A 130-flange servo indexes a lathe turret through spur gears. Your part goes on the motor's shaft and drives the first wheel: 72 teeth, module 1.25, 20° pressure angle, with its axis 62.5 mm from the motor's.

Take the motor's mounting face as zero and measure along the shaft. The shaft is 19 mm across and ends at 55 mm. Its key is 6 mm wide, stands 2.5 mm proud and lies between 16 and 52 mm. The wheel's teeth lie between 38 and 54 mm. The motor's spigot sticks out to 6 mm, and the housing's floor is at 58 mm.

The motor goes in with the pinion already fitted, through a hole 42 mm across. The part must not creep along the shaft.

It runs at up to 3,000 rpm with 13.3 N·m peaks, starting, stopping and reversing at station changes, in oil mist. Quantity: 200 a year.

At 62.5 mm from a 72-tooth wheel, module 1.25 leaves 28 teeth for the pinion. It is 37.5 mm across the tips and passes the 42 mm hole with 2.25 mm all round.

The teeth are 18 mm wide and start level with the shaft's end, so they overlap the wheel's by 1 mm on each side. Behind them a hub brings the length to 40 mm, which covers the whole key. The hub is 31 mm across, just under the 31.9 mm tooth roots, so the hob runs out without cutting it. At the keyway's corners it keeps 2.9 mm of wall.

An M5 set screw, 30 mm from the toothed end and opposite the keyway, stops the pinion creeping.

The part is turned from 16MnCr5, broached, hobbed and tapped. Only the toothed half is carburised: the teeth need a hard face, while the screw's thread stays tough. The 19 mm bore is ground last.

The part in build123d (millimetres):

```python
"""Motor pinion. Origin: the toothed end, 55 mm from the motor's mounting face; z runs back towards the motor."""

import math
from build123d import *

TOOL_R = 0.5
LEFT = (-1, 0, 0)
UP = (0, 0, 1)
ON_BASE = (Align.CENTER, Align.CENTER, Align.MIN)
INDEX_SHAFT = 19
STAGE_1, STAGE_2, STAGE_3 = (1.25, 28, 72, 432, 16), (1.5, 18, 63, 409, 22), (2, 18, 72, 360, 28)
BACKLASH = 0.08
MOTOR_TEETH, FIRST_TEETH, SECOND_TEETH = [(stage[3] - lap, stage[4] + 2 * lap) for stage, lap in ((STAGE_1, 1), (STAGE_2, 1), (STAGE_3, 2))]  # where the pinions' teeth begin along the turret's axis, and their width; only the width is used here
KEYS = {6: (6, 3.5, 2.8), 8: (7, 4, 3.3), 14: (9, 5.5, 3.8)}  # DIN 6885 by width: height, depth in shaft and in hub
PINION_L, PINION_HUB, PINION_SCREW_Z = 40, 31, 30


def spot(at, out):
    """A place on a face, its z pointing out of the metal."""
    return Plane(at, z_dir=out).location


def sunk(places, depth):
    return [place * Pos(0, 0, -depth) for place in places]


PINION_SCREW = spot((-PINION_HUB / 2, 0, PINION_SCREW_Z), LEFT)


def turned(*rows, mode=Mode.ADD):
    """Revolves a closed half section of (diameter, z) about z; a third number chamfers that corner, or rounds it if negative."""
    at, edges, points = [Vector(row[0] / 2, row[1]) for row in rows], [sum(row[2:]) for row in rows], []
    for k, edge in enumerate(edges):
        points += [at[k] + (at[n % len(at)] - at[k]).normalized() * edge for n in (k - 1, k + 1)] if edge > 0 else [at[k]]
    with BuildSketch(Plane.XZ) as half:
        Polygon(*points, align=None)
        for corner, edge in zip(at, edges):
            if edge < 0:
                fillet(half.vertices().sort_by_distance(corner)[0], -edge)
    return revolve(half.sketch, Axis.Z, mode=mode)


def drill(places, *steps, point=True):
    """Stepped holes of (diameter, depth); the last step ends in the drill's point."""
    rows, top = [(0, 0)], 0
    for d, depth in steps:
        rows, top = rows + [(d, -top), (d, -depth)], depth
    tool = turned(*rows, (0, -top - 0.3 * steps[-1][0] * point), mode=Mode.PRIVATE)
    add([place * tool for place in places], mode=Mode.SUBTRACT)


def bore(places, *steps):
    drill(places, *steps, point=False)


def hub_keyway(d, width, count=1):
    reach = d / 2 + KEYS[width][2]
    with BuildSketch() as slots:
        with PolarLocations(reach / 2, count):
            RectangleRounded(reach, width, TOOL_R)
    extrude(slots.sketch, 100, both=True, mode=Mode.SUBTRACT)


def hub_bore(d, length, edge=0.5):
    turned((0, 0), (d + 2 * edge, 0), (d, edge), (d, length - edge), (d + 2 * edge, length), (0, length), mode=Mode.SUBTRACT)


def half_tooth(module, teeth, r):
    """Half the angle that a 20 degree involute tooth fills at radius r, in radians."""
    pressure = math.radians(20)
    roll = math.acos(min(1, module * teeth / 2 * math.cos(pressure) / r))
    return (math.pi / 2 - BACKLASH / module) / teeth + math.tan(pressure) - pressure - math.tan(roll) + roll


def spur_teeth(module, teeth, z, width):
    """A toothed wheel with one tooth on +x."""
    pitch = module * teeth / 2
    tip, root, form = pitch + module, pitch - 1.25 * module, max(pitch * math.cos(math.radians(20)), pitch - 0.85 * module)
    radii, step = [form + (tip - form) * f for f in (0, 0.25, 0.6, 1)], 2 * math.pi / teeth
    at = lambda r, angle: (r * math.cos(angle), r * math.sin(angle))
    with BuildSketch(Plane.XY.offset(z)) as wheel:
        with BuildLine():
            rising, falling = [[at(r, side * half_tooth(module, teeth, r)) for r in radii] for side in (-1, 1)]
            tooth = [
                Spline(*rising, mode=Mode.PRIVATE),
                ThreePointArc(rising[-1], (tip, 0), falling[-1], mode=Mode.PRIVATE),
                Spline(*falling, mode=Mode.PRIVATE),
                ThreePointArc(falling[0], at(root, step / 2), at(form, step - half_tooth(module, teeth, form)), mode=Mode.PRIVATE),
            ]
            add([curve.edge().rotate(Axis.Z, 360 * k / teeth) for k in range(teeth) for curve in tooth])
        make_face()
    extrude(wheel.sketch, width, dir=UP)


with BuildPart() as pinion:
    spur_teeth(*STAGE_1[:2], 0, MOTOR_TEETH[1])
    Cylinder(PINION_HUB / 2, PINION_L, align=ON_BASE)
    hub_bore(INDEX_SHAFT, PINION_L)
    hub_keyway(INDEX_SHAFT, 6)
    bore(sunk([PINION_SCREW], -0.5), (5, 8))  # M5 set screw

result = pinion.part
```
